We need a former that ties a robot's two thin column shells to its mast. Datum: the mast's axis, at the height of the former's underside; y points backward.

- The mast is 40 mm square, with an M4 thread in its left and right faces at z = 12.
- The front shell offers a flat block at y = -82.6 with M4 inserts at x = ±30, z = 17. It goes on first, and its screws are driven from behind.
- The back shell's block lies at y = 84.7. Its M4 screws come through from behind at x = ±30, z = -15, and need threads here.
- The shells meet left and right, where their inside is 127.6 mm from the axis. A hand may press there with 100 N.
- Bundles of leads, in split grommets for a 20 mm hole and a 2 mm sheet, run at x = ±40, y = 0. They are laid in from behind with their plugs on.

One per robot, 200 a year.

Screws face three ways at three heights, which suits one sheet with bent tabs. It is 2 mm aluminium 5052, which bends well and fits the grommets, laser cut without tooling.

The front tab is bent up and the rear one down, each 78 mm wide. A driver from behind therefore passes over the rear tab to the front screws. The front tab has 4.5 mm clearance holes. The rear one has 5.4 mm holes for clinch nuts, as 2 mm of sheet holds too little M4 thread.

The mast passes through a window, and the two tabs that grip it, 28 mm wide, are bent up from the metal of that window.

The ends reach 126.8 mm from the axis, 0.8 mm short of the shells, so they never force the seam open, yet back it when pressed. Between their rounded corners they are 14 mm wide: 100 N on 28 mm² is 3.6 MPa.

Each 20 mm grommet hole opens through a 6 mm slot, turned outward to the rear, so leads slip in sideways without losing their plugs.

CAD program (CadQuery, mm):

```python
"""Lower rib."""

import cadquery as cq

MAST_W = 40
HARNESS_X = 40
GROMMET_HOLE = 20
HARNESS_SLOT = 6
HARNESS_SLOT_TURN = 55
COLUMN = [(138, 86, 22), (153, 94, 31), (178, 107, 47), (210, 122, 71), (255, 134, 94), (285, 134, 102), (310, 133, 103), (340, 131, 101), (490, 120, 91),
          (640, 108, 81), (790, 96, 71), (940, 85, 61), (985, 82, 58), (1005, 80, 54), (1019, 78, 47), (1028, 75, 37), (1034, 70, 25), (1037, 63, 13), (1038, 58, 7)]
COLUMN_WALL = 2.5
RIB_T, RIB_Z, RIB_TAB_W, RIB_TAB_H, RIB_SCREW_X, RIB_SCREW_Z = 2, (352, 630, 914), 78, 27, 30, 17
MAST_TAB_W, MAST_TAB_H, MAST_TAB_SCREW_Z, RIB_TIP_GAP = 28, 19, 12, 0.8
SHELL_BLOCK = (76, 14, 18)
REAR_DROP = 2 * RIB_SCREW_Z - RIB_T
CLEAR = {2: 2.4, 2.5: 2.9, 3: 3.4, 4: 4.5, 5: 5.5, 6: 6.6}
CLINCH_NUTS = {3: (4.2, 6.3, 1.5), 4: (5.4, 7.9, 2)}  # hole, diameter, height
SIDES = (1, -1)


def mirrored(*points):
    """Each point and its twin on the other side."""
    return [(side * x, *rest) for x, *rest in points for side in SIDES]


def bent_strip(plane, outline, width, inner, outer):
    """A bent sheet, from its square-cornered edge and the inner and outer corners of its bends."""
    strip = cq.Workplane(plane).workplane(offset=-width / 2).polyline(outline).close().extrude(width)
    for corners, radius in ((inner, RIB_T), (outer, 2 * RIB_T)):
        for corner in corners:
            strip = strip.edges(cq.selectors.NearestToPointSelector(corner)).fillet(radius)
    return strip


def column_at(z):
    """Half width and half depth of the column at height z."""
    a, b = next((a, b) for a, b in zip(COLUMN, COLUMN[1:]) if a[0] <= z < b[0])
    return [u + (v - u) * (z - a[0]) / (b[0] - a[0]) for u, v in zip(a[1:], b[1:])]


def tab_y(z):
    """How far from the mast's axis a rib's tab meets its shell block."""
    return column_at(z)[1] - COLUMN_WALL - SHELL_BLOCK[1]


z = RIB_Z[0]

half_w, half_d = column_at(z)
front, rear, root = tab_y(z + RIB_SCREW_Z), tab_y(z + RIB_SCREW_Z - REAR_DROP), MAST_W / 2 + 3 * RIB_T
tip, waist = round(half_w - COLUMN_WALL - RIB_TIP_GAP, 1), (round(0.76 * half_w), round(0.55 * half_d))
half = [(RIB_TAB_W / 2, 2 * RIB_T - front), (waist[0], -waist[1]), (tip, -10), (tip, 10), waist, (RIB_TAB_W / 2, rear - 2 * RIB_T)]

former = (
    cq.Workplane("XY")
    .polyline(half + [(-x, y) for x, y in half[::-1]])
    .close()
    .extrude(RIB_T)
    .edges("|Z")
    .filter(lambda e: abs(e.Center().x) > RIB_TAB_W / 2 + 1)
    .fillet(10)
)
former = former.union(bent_strip(
    "YZ",
    [(-front, RIB_TAB_H), (-front, 0), (rear - RIB_T, 0), (rear - RIB_T, RIB_T - RIB_TAB_H),
     (rear, RIB_T - RIB_TAB_H), (rear, RIB_T), (RIB_T - front, RIB_T), (RIB_T - front, RIB_TAB_H)],
    RIB_TAB_W,
    inner=[(0, RIB_T - front, RIB_T), (0, rear - RIB_T, 0)],
    outer=[(0, -front, 0), (0, rear, RIB_T)],
))

# the leads are laid in from behind, with their plugs on
keyhole = (
    cq.Workplane("XY")
    .circle(GROMMET_HOLE / 2)
    .extrude(RIB_T)
    .union(cq.Workplane("XY").center(0, half_w / 2).rect(HARNESS_SLOT, half_w).extrude(RIB_T))
)
neck = ((GROMMET_HOLE / 2) ** 2 - (HARNESS_SLOT / 2) ** 2) ** 0.5
keyhole = keyhole.edges(
    cq.selectors.BoxSelector((-HARNESS_SLOT / 2 - 0.5, neck - 0.5, 0), (HARNESS_SLOT / 2 + 0.5, neck + 0.5, RIB_T))
).fillet(RIB_T)

former = former.cut(cq.Workplane("XY").rect(MAST_W + 0.6, MAST_W + 0.6).extrude(RIB_T).edges("|Z").fillet(1))
former = former.cut(cq.Workplane("XY").rect(2 * root, MAST_TAB_W + 2 * RIB_T).extrude(RIB_T).edges("|Z").fillet(0.8))
for side in SIDES:
    former = former.cut(keyhole.rotate((0, 0, 0), (0, 0, 1), -side * HARNESS_SLOT_TURN).translate((side * HARNESS_X, 0, 0)))

for side in SIDES:
    leg_in, leg_out = side * MAST_W / 2, side * (MAST_W / 2 + RIB_T)
    former = former.union(bent_strip(
        "XZ",
        [(side * root, 0), (leg_in, 0), (leg_in, MAST_TAB_H), (leg_out, MAST_TAB_H), (leg_out, RIB_T), (side * root, RIB_T)],
        MAST_TAB_W,
        inner=[(leg_out, 0, RIB_T)],
        outer=[(leg_in, 0, 0)],
    ))

former = former.cut(
    cq.Workplane("YZ", origin=(-root, 0, MAST_TAB_SCREW_Z)).circle(CLEAR[4] / 2).extrude(2 * root)
)
former = former.cut(
    cq.Workplane("XZ", origin=(0, -front, 0))
    .pushPoints(mirrored((RIB_SCREW_X, RIB_SCREW_Z)))
    .circle(CLEAR[4] / 2)
    .extrude(-RIB_T)
)
former = former.cut(
    cq.Workplane("XZ", origin=(0, rear, 0))
    .pushPoints(mirrored((RIB_SCREW_X, RIB_SCREW_Z - REAR_DROP)))
    .circle(CLINCH_NUTS[4][0] / 2)
    .extrude(RIB_T)
)

result = former
```
